- Joins a servo to the turning head of a camera mount, without backlash, over 190° of travel.
- Datum: the end of the servo's output, z = 0, pointing up.
- Output: 24-tooth spline, 5.76 mm over the teeth, tapped M2.6 from its end. The servo's fixed boss ends at z = -3.8.
- A base plate starts at z = 4.45. In it sits a ball bearing with a 6.35 mm bore, from z = 7.2 to 11.9.
- A clamping hub with a 6.35 mm bore grips the shaft from z = 11.9 to 21.3.
- Torque: 1.19 N m either way.
- Someone may push the head sideways with 80 N, 78 mm above the bearing's middle. The shaft must stay straight.
- 1,000 a year.

Bending picks the alloy. The journal is 6.34 mm, a slip fit in the bearing, with a 2.8 mm hole for the centre screw: 24 mm³ of section modulus. The push gives 80 x 78 / 24 = 260 MPa. 6061-T6 would be close to yield; 7075-T6 is at about half.

The foot is a collar, 9.525 mm across and 5 mm long, which gives the spline socket a wall of at least 1.6 mm. It ends 2.95 mm below the base plate. The socket is broached 0.02 mm under the spline, so there is no play, and a long M2.6 screw draws it home. A groove, 6.3 mm across and 0.6 wide, at the socket's end lets the broach run out and drop its chips.

The shaft is turned 24 mm long. It fills the hub's bore to within 1 mm of its top.

The model, in CadQuery:

```python
"""Pan shaft, standing on its collar: z = 0 is the socket's mouth, 3.5 below the end of the servo's output."""

import math
import cadquery as cq

LEAD_IN = 0.3  # chamfer on bores, pilots and shaft ends
SPLINE_TEETH, SPLINE_D, SPLINE_ROOT = 24, 5.76, 5.24
SPLINE_GRIP = 0.02  # each socket is so much smaller than the spline, so it has no backlash; the centre screw draws it home
SOCKET_BORE = 5.3  # over the tips of the socket's teeth
CHIP_GROOVE_D, CHIP_GROOVE_W = 6.3, 0.6  # the pan shaft's broach runs out here and its chips drop off
SPLINE_L = 3.5
SPLINE_NOSE = 0.5
CENTRE_CLEAR = 2.8
SHAFT_D = 6.34  # a slip fit in the inner ring
COLLAR_D, COLLAR_L, PAN_SHAFT_L = 9.525, 5, 24


def turned(x, y, angle):
    """A point turned about the origin by an angle in degrees."""
    c, s = math.cos(math.radians(angle)), math.sin(math.radians(angle))
    return (x * c - y * s, x * s + y * c)


def spline_points(under=0.0):
    radii = ((SPLINE_D - under) / 2, (SPLINE_ROOT - under) / 2)
    return [turned(radii[k % 2], 0, 180 * k / SPLINE_TEETH) for k in range(2 * SPLINE_TEETH)]


def stepped_rod(length, d, collar_d, collar_l):
    """A journal of diameter d with a collar at its foot, standing on z = 0."""
    collar = cq.Workplane("XY").circle(collar_d / 2).extrude(collar_l).edges("%CIRCLE").chamfer(LEAD_IN)
    journal = cq.Workplane("XY").circle(d / 2).extrude(length).faces(">Z").edges().chamfer(LEAD_IN)
    return collar.union(journal)


def spline_socket(mouth):
    """Socket for the servo's spline, open downward at that height; the spline's nose seats on its floor."""
    plane = cq.Workplane("XY", origin=(0, 0, mouth))
    lead_in = cq.Solid.makeCone(
        SOCKET_BORE / 2 + LEAD_IN, SOCKET_BORE / 2 - LEAD_IN, 2 * LEAD_IN, pnt=cq.Vector(0, 0, mouth)
    )
    return (
        plane.polyline(spline_points(SPLINE_GRIP)).close().extrude(SPLINE_L - SPLINE_NOSE)
        .union(plane.circle(SOCKET_BORE / 2).extrude(SPLINE_L))
        .union(cq.Workplane(obj=lead_in))
    )


chip_groove = (
    cq.Workplane("XY", origin=(0, 0, SPLINE_L - CHIP_GROOVE_W))
    .circle(CHIP_GROOVE_D / 2)
    .extrude(CHIP_GROOVE_W)
)

result = (
    stepped_rod(PAN_SHAFT_L, SHAFT_D, COLLAR_D, COLLAR_L)
    .faces(">Z").workplane(origin=(0, 0, 0)).hole(CENTRE_CLEAR)
    .cut(spline_socket(0))
    .cut(chip_groove)
)
```
